One of two upright plates of a trolley that straddles a rail; it joins wheels, gearing and hoist. Datum: rail's underside at the trolley's middle; x along the rail, y up, mm.

- Half of 1000 kg hangs at x = −65.8, from a hoist centred on (−17,−77); the wheels run 78 inside the inner face.
- Wheel axles: 18 mm shanks with M10 screws at (−102,48), (60,48).
- Floating bearings, 14 wide: 47 at (4,59), 35 at (−27.4,99.2).
- Inner bearing block: M8 at (−48,48), (38,100), (−4,112).
- Outer gear cover, 158×148, corners 40, centred (−4,85): M4 at (49,149), (10,149), (−29,149), (−58,145), (−70,120), (−70,87), (−70,46), (−44,23), (60,29), (66,117); 6 mm dowels at (−72,67), (30,150).
- Hoist cap: 108 spigot, 130 flange, six M5 on radius 60, first at 22°.
- M16 studs (±92,−48); M16 roller axles (±72,−13).
- A 50 mm buffer strikes the edge at (−115,−35).
- Damp mine; 40 yearly.

The wheels stand well inside the plate, so it bends outward as well as hanging the load: 4.9 kN × 84 mm = 0.41 kN m. I choose 12 mm S355, with an estimated 145 MPa at full load, to be tested.

The outline is laser-cut and follows its neighbours: the gear cover's rectangle, a 72 mm radius round the hoist, and an ear of 15 mm radius round the left axle. A small window lies between the right roller hole and the hoist.

Both faces are ground flat for the parts bolted to them. The bearing seats are bored to 47.01 and 35.01, so the outer rings can slide. Each axle gets a socket 18 wide and 6 deep from inside. The shank bears shear there, while its screw only pulls through an 11 mm hole. Cover and block screws are tapped straight into the plate, so no nuts stand in the gearing. Cut edges are broken 0.5.

The part in FreeCAD (millimetres):

```python
"""Near side plate."""

import math
import FreeCAD as App
import Part
from FreeCAD import Vector

EDGE = 0.5  # lead-in chamfer of the bearing seats
EDGE_BREAK = 0.5  # chamfer on the cut edges of plates that are too large to tumble
CLEARANCE = {3: 3.4, 4: 4.5, 5: 5.5, 6: 6.6, 8: 9, 10: 11, 12: 13, 16: 17}


def polar(radius, angle, centre=(0, 0)):
    return centre[0] + radius * math.cos(math.radians(angle)), centre[1] + radius * math.sin(math.radians(angle))


def ring_of(radius, count, start=0, centre=(0, 0)):
    return [polar(radius, start + k * 360 / count, centre) for k in range(count)]


def bearing_to(a, b):
    return math.degrees(math.atan2(b[1] - a[1], b[0] - a[0]))


FOOT_T = 12
RACK_MODULE = 5
RACK_H = 18
RACK_LINE = FOOT_T + RACK_H - RACK_MODULE  # height of the pitch line
TRACK_T = 10
TRACK_H = FOOT_T + TRACK_T
PLATE_IN, PLATE_T = 122, 12
CASE_AT, CASE_W, CASE_H, CASE_R = (-4, 85), 158, 148, 40
LOBES = [(-82, 34), (-115, 1), (-115, -66), (-60, -72), (70, -72), (110, -62), (110, 0), (72, 36)]
LOBE_R, HOIST_PLATE_R, WHEEL_EAR_R = 6, 72, 15
WINDOW = [(8, -3), (24, -1), (42, -10), (42, -34), (26, -15)]
STUDS, STUD_D = [(-92, -48), (92, -48)], 16  # tightened to 100 N m, on sleeves that are faced to the length of the hoist between the plates
ROLLERS = [(-72, -13), (72, -13)]
WHEEL_D = 52
WHEEL_H = TRACK_H + WHEEL_D / 2
AXLES = [(-102, WHEEL_H), (60, WHEEL_H)]  # the left one stands on an ear of the plate, so that the load hangs inside the wheelbase
AXLE_SOCKET_D = 18
AXLE_SOCKET_DEPTH = 6
AXLE_SCREW = 10
RACK_PINION, OUTPUT_GEAR, LAY_PINION, LAY_GEAR, MOTOR_PINION = (RACK_MODULE, 13, 0.3), (1.5, 55, -0.3), (1.5, 13, 0.3), (1, 76, -0.3), (1, 12, 0.3)


def centres(a, b):
    return a[0] * (a[1] + b[1]) / 2


def third_corner(a, to_a, b, to_b):
    """The point at those distances from a and b, left of the line from a to b."""
    base = math.dist(a, b)
    return polar(to_a, bearing_to(a, b) + math.degrees(math.acos((to_a**2 + base**2 - to_b**2) / (2 * to_a * base))), a)


PINION_AT = (4, RACK_LINE + RACK_MODULE * (RACK_PINION[1] / 2 + RACK_PINION[2]))
MOTOR_AT = (10, 76)
LAY_AT = third_corner(PINION_AT, centres(OUTPUT_GEAR, LAY_PINION), MOTOR_AT, centres(LAY_GEAR, MOTOR_PINION))
BLOCK_SCREWS = [(-48, WHEEL_H), (38, 100), (-4, 112)]
DOWEL_D = 6
PLATE_SEATS = [(PINION_AT, 47.01), (LAY_AT, 35.01)]
COVER_SCREWS = [(49, 149), (10, 149), (-29, 149), (-58, 145), (-70, 120), (-70, 87), (-70, 46), (-44, 23), (60, 29), (66, 117)]
COVER_DOWELS = [(-72, 67), (30, 150)]
HOIST_AT = (-17, -77)
ENTRY_ANGLE = 232
HOIST_SCREW_R = 60
SKIRT_D = 108
HOIST_SCREWS = ring_of(HOIST_SCREW_R, 6, ENTRY_ANGLE + 30)


def about(centre, places):
    return [(centre[0] + x, centre[1] + y) for x, y in places]


def discs(places, diameter, height, z=0):
    return [Part.makeCylinder(diameter / 2, height, Vector(x, y, z)) for x, y in places]


def rounded(points, radius, z=0):
    """The face of a polygon with rounded corners."""
    corners = [Vector(x, y, z) for x, y in points]
    arcs = []
    for k, corner in enumerate(corners):
        back = (corners[k - 1] - corner).normalize()
        ahead = (corners[(k + 1) % len(corners)] - corner).normalize()
        half = back.getAngle(ahead) / 2
        reach = radius / math.tan(half)
        middle = corner + (back + ahead).normalize() * (radius / math.sin(half) - radius)
        arcs.append((corner + back * reach, middle, corner + ahead * reach))
    edges = []
    for arc, following in zip(arcs, arcs[1:] + arcs[:1]):
        edges.append(Part.Arc(*arc).toShape())
        edges.append(Part.LineSegment(arc[2], following[0]).toShape())
    return Part.Face(Part.Wire(edges))


def belt_round(circles, z=0):
    """The outline that a belt takes round circles (centre, radius), given anticlockwise."""
    pairs = list(zip(circles, circles[1:] + circles[:1]))
    normals = [bearing_to(a, b) - math.degrees(math.acos((ra - rb) / math.dist(a, b))) for (a, ra), (b, rb) in pairs]
    edges = []
    for ((a, ra), (b, rb)), normal, following in zip(pairs, normals, normals[1:] + normals[:1]):
        start = Vector(*polar(ra, normal, a), z)
        end = Vector(*polar(rb, normal, b), z)
        middle = Vector(*polar(rb, normal + (following - normal) % 360 / 2, b), z)
        edges.append(Part.LineSegment(start, end).toShape())
        edges.append(Part.Arc(end, middle, Vector(*polar(rb, following, b), z)).toShape())
    return Part.Face(Part.Wire(edges))


def cut_edges(plate):
    """The edges of a flat plate's two faces."""
    return [edge for edge in plate.Edges if abs(edge.CenterOfMass.z - (PLATE_IN + PLATE_T / 2)) > PLATE_T / 2 - 0.01]


def side_plate_blank():
    up = Vector(0, 0, PLATE_T)
    lobes = rounded(LOBES, LOBE_R, PLATE_IN).extrude(up)
    w, h = CASE_W / 2, CASE_H / 2
    case = rounded(about(CASE_AT, [(-w, -h), (w, -h), (w, h), (-w, h)]), CASE_R, PLATE_IN).extrude(up)
    # turned so that the seam of the cylinder lies inside the plate
    hoist = Part.makeCylinder(HOIST_PLATE_R, PLATE_T, Vector(*HOIST_AT, PLATE_IN)).rotated(Vector(*HOIST_AT, PLATE_IN), Vector(0, 0, 1), 90)
    ear = belt_round([(AXLES[0], WHEEL_EAR_R), ((LOBES[1][0] + LOBE_R, LOBES[1][1] - LOBE_R), LOBE_R), ((CASE_AT[0], WHEEL_H), WHEEL_EAR_R)], PLATE_IN).extrude(up)
    window = rounded(WINDOW[::-1], 2.5, PLATE_IN).extrude(up)
    return lobes.multiFuse([case, hoist, ear]).removeSplitter().cut(window)


def about_hoist(places):
    return about(HOIST_AT, places)


def side_plate_holes():
    """(places, diameter, how it is made) of a side plate's holes."""
    return [(STUDS, CLEARANCE[STUD_D], "cut"), (ROLLERS, 16.2, "drill"), (AXLES, CLEARANCE[AXLE_SCREW], "drill"), *(([at], seat, "bore") for at, seat in PLATE_SEATS),
            (BLOCK_SCREWS, 8, "tap"), (COVER_SCREWS, 4, "tap"), (COVER_DOWELS, DOWEL_D, "ream"),
            ([HOIST_AT], SKIRT_D, "seat"), (about_hoist(HOIST_SCREWS), CLEARANCE[5], "drill")]


plate = side_plate_blank()
plate = plate.makeChamfer(EDGE_BREAK, cut_edges(plate))
for places, diameter, _ in side_plate_holes():
    plate = plate.cut(discs(places, diameter, PLATE_T, PLATE_IN))
plate = plate.cut(discs(AXLES, AXLE_SOCKET_D, AXLE_SOCKET_DEPTH, PLATE_IN))
for at, seat in PLATE_SEATS:
    plate = plate.cut(Part.makeCone(seat / 2 + EDGE, seat / 2, EDGE, Vector(*at, PLATE_IN)))

result = plate
Part.show(result)
```
